- Closes the tail of an outdoor robot's body and comes off for service.
- Datum: centre of the seam to the next cover, on the centre line, at the outer top surface. Distances run rearward.
- Next cover: top 320 wide, sides sloping to 390 wide at 66 down, then upright to 85 down. Outside surfaces must run flush. The seam is 3 mm wide, with a sponge seal.
- Deck plate 1.5 below the top surface, with M4 threads at 15 and 114 back, ±146 across. It has an opening ±136 across, from under the next cover to 108 back.
- Body rim, 72 to 73.5 down, ends 129.8 back and 190.8 to each side. A sponge seal on its edge wants a 2.7 mm gap.
- Two sensor holders on top, 45 back and ±118 across, each on two M4 screws 22 apart across the robot.
- Rain, IP55. People lean on it.
- Yearly number: 100.

Six flat faces follow from the neighbour's section: top, two slopes, two skirts and the tail. I cut them as one blank of 1.5 mm 5052 and fold it on the press brake, since 100 a year pays for no press tool. The tail folds down from the top. Its edges to the slopes and skirts are open corners, which are welded shut and ground before coating, so no joint is left for rain.

The cover is 132.5 mm long. The skirt reaches 11.5 mm below the rim's underside, so water drips off outside the seal. With 1.5 mm of sheet, the inside stands 2.7 mm from the rim all round, as the sponge needs.

Four 5 mm holes take the cover screws with some play, which lets the fitter set the seam even. Four 4.5 mm holes take the sensor holders. There are no other openings. The seam edge is cut straight, and the four lengthwise bends run right out to it. If they stopped 1.5 mm short, each would leave a notch where the sponge has 4.5 mm to fill instead of 3.

The sheet alone is too weak to lean on. Its seam edge spans the deck plate's 272 mm opening. A hand's 200 N in the middle, on a strip 100 mm wide, gives 200 × 272 / 4 = 13,600 N mm on 37.5 mm³, or 363 N/mm², and 5052-H32 yields at about 190. So the cover has a rib under the top: 5052, 3 mm thick, 20 deep and 266 long, set on edge across the robot with its middle 6 mm back from the datum, and stitch-welded before coating, with a stitch at each end. It clears the opening's sides by 3 mm, so the cover still lifts off. Even alone the rib takes that load at 13,600 / 200 = 68 N/mm², and welded 5052 still yields at about 90. Behind the rib the sheet spans only 102 mm to the deck plate, and the same hand gives 200 × 102 / 4 / 37.5 = 136 N/mm² there, away from the welds.

The part in FreeCAD (millimetres):

```python
"""Rear cover, in the robot's coordinates: x forward, y left, z up from the floor. The brief's datum is at (-221, 0, 385)."""

import math

import FreeCAD as App
import Part
from FreeCAD import Vector

CLEAR = {3: 3.4, 4: 4.5, 5: 5.5, 6: 6.6, 8: 9}
SKIN = 1.5
DECK_Z, DECK_Y, SKIRT_Y, CREASE_Z, LIP_Z = 385, 160, 195, 319, 300
TAIL_X, SEAM_X, SEAM_W = -355, -221, 3
COVER_HOLES = [(x, s * y) for x, y in ((-335, 146), (-236, 146)) for s in (-1, 1)]
SENSOR_REAR = (-266, 118)
RIB, RIB_BACK = (3, 266, 20), 6  # stiffens the top's seam edge, inside the deck plate's opening


def drill(shape, places, d, depth):
    return shape.cut([Part.makeCylinder(d / 2, depth, Vector(x, y, DECK_Z - depth)) for x, y in places])


def fold(facets, t, inside):
    """Sheet-metal feature. Facets are the outside faces; each is bent from the first earlier one that it shares an edge with, and other shared edges are open corners for a weld."""
    facets = [[Vector(*p) for p in facet] for facet in facets]
    normals = [(f[1] - f[0]).cross(f[2] - f[1]).normalize() for f in facets]
    normals = [n if n.dot(f[0] - Vector(*inside)) > 0 else n * -1 for n, f in zip(normals, facets)]
    flats, bends = [list(f) for f in facets], []

    def set_back(k, p, along, by):
        inward = normals[k].cross(along)
        if sum(inward.dot(q - p) for q in facets[k]) < 0:
            inward = inward * -1
        kept = []
        for a, b in zip(flats[k], flats[k][1:] + flats[k][:1]):
            da, db = inward.dot(a - p) - by, inward.dot(b - p) - by
            if da >= 0:
                kept.append(a)
            if da * db < 0:
                kept.append(a + (b - a) * (da / (da - db)))
        flats[k] = kept
        return p + inward * by, inward

    for k in range(1, len(facets)):
        shared = []
        for j in range(k):
            edge = [p for p in facets[k] if p in facets[j]]
            if len(edge) == 2:
                shared.append((j, edge))
        for count, (j, (p, q)) in enumerate(shared):
            along = (q - p).normalize()
            half = math.acos(normals[j].dot(normals[k])) / 2
            by = t * math.tan(half) + 0.2 if count else 2 * t * math.tan(half)
            roots = [set_back(i, p, along, by) for i in (j, k)]
            if not count:
                bends.append((j, k, along, roots, math.degrees(2 * half)))

    solids = []
    for flat, normal in zip(flats, normals):
        solids.append(Part.Face(Part.makePolygon(flat + flat[:1])).extrude(normal * -t))
    for j, k, along, roots, angle in bends:
        spans = [[along.dot(q - p) for q in flats[i] if abs(inward.dot(q - p)) < 1e-6] for i, (p, inward) in zip((j, k), roots)]
        a, b = [roots[0][0] + along * s for s in (max(map(min, spans)) + t, min(map(max, spans)) - t)]
        down = normals[j] * -t
        profile = Part.Face(Part.makePolygon([a, b, b + down, a + down, a]))
        solids.append(profile.revolve(a + down * 2, normals[j].cross(normals[k]), angle))
    return solids[0].multiFuse(solids[1:]).removeSplitter()


HOLDER_SCREWS = [(SENSOR_REAR[0], s * SENSOR_REAR[1] + y) for s in (-1, 1) for y in (-11, 11)]
COVER_LINE = [(SKIRT_Y, LIP_Z), (SKIRT_Y, CREASE_Z), (DECK_Y, DECK_Z), (-DECK_Y, DECK_Z), (-SKIRT_Y, CREASE_Z), (-SKIRT_Y, LIP_Z)]


def pierce_deck(shape):
    shape = drill(shape, COVER_HOLES, 5, SKIN)
    return drill(shape, HOLDER_SCREWS, CLEAR[4], SKIN)


edge = SEAM_X - SEAM_W / 2
tail, seam = [[(x, y, z) for y, z in COVER_LINE] for x in (TAIL_X, edge + 2 * SKIN)]
cover = fold([[tail[k], tail[k + 1], seam[k + 1], seam[k]] for k in (2, 1, 3, 0, 4)] + [tail], SKIN, (SEAM_X, 0, LIP_Z))

# a straight seam edge, with the bends run out to it
cover = cover.cut(Part.makeBox(10, 2 * SKIRT_Y + 20, DECK_Z - LIP_Z + 20, Vector(edge, -SKIRT_Y - 10, LIP_Z - 10)))

# stitch-welded
rib = Part.makeBox(*RIB, Vector(SEAM_X - RIB_BACK - RIB[0] / 2, -RIB[1] / 2, DECK_Z - SKIN - RIB[2]))
cover = cover.fuse(rib).removeSplitter()

result = pierce_deck(cover)
Part.show(result)
```
